A carriage straddles a measuring beam like a saddle. One piece must close it from below and carry two air pads that pull it down onto the beam.

Datum: beam's underside, z up, x along the beam, y across.
- Carriage feet: faces at z −26, M8 threads at x ±26, y ±174.
- Pads: at y ±80, needing 26 mm below the beam. Each hangs on an M16 x 1 screw with a lock nut.
- Spring forces: 980 N at y 80, 330 N at y −80.
- A scale's read head at y 0 hangs on two M3 screws, x ±10.
- A neighbour's flat face stands at y −184.
- Nothing may reach below z −85, pad screws included.
- 30 a year.

This is a beam loaded at two points. The feet are 348 mm apart, and the springs bend it most at the stronger pad: 804 N x 94 mm = 76 N·m. With a section of 80 x 20 mm, less the 16 mm hole, that is 75,600 / (64 x 20² / 6) = 18 MPa.

It sags by about 0.2 mm, but steadily, and the pad screws take that up when they are set. I therefore keep it a plain bar of 6061-T6, milled all over, with no ribs.

The 20 mm also gives the M16 x 1 threads a good length and leaves room underneath for nuts and screw ends. The bar stops at y −183.5, half a millimetre short of the neighbour. The read head's two holes pass through the middle, between the pads.

The model, in CadQuery:

```python
"""Strap."""

import cadquery as cq

MIDDLE_PAD = (70, 24)
PAD_ROOM = 2
PAD_WALL = 20
SADDLE_HALF = 184
SADDLE_UNDER = -MIDDLE_PAD[1] - PAD_ROOM
STRAP_PAD_Y = 80
STRAP_W = 80
UNIT_HOLES = 20
CLEARANCE = {3: 3.4, 8: 9}
PAD_THREAD = 16

result = (
    cq.Workplane("XY", origin=(0, -SADDLE_HALF + 0.5, SADDLE_UNDER - PAD_WALL))
    .box(STRAP_W, 2 * SADDLE_HALF + 2.5, PAD_WALL, centered=(True, False, False))
    .faces(">Z")
    .workplane(origin=(0, 0, 0))
    # Air pads
    .pushPoints([(0, -STRAP_PAD_Y), (0, STRAP_PAD_Y)])
    .hole(PAD_THREAD)
    # Strap screws
    .rarray(STRAP_W - 2 * 14, 2 * (SADDLE_HALF - 10), 2, 2)
    .hole(CLEARANCE[8])
    # Reader screws
    .pushPoints([(-UNIT_HOLES / 2, 0), (UNIT_HOLES / 2, 0)])
    .hole(CLEARANCE[3])
)
```
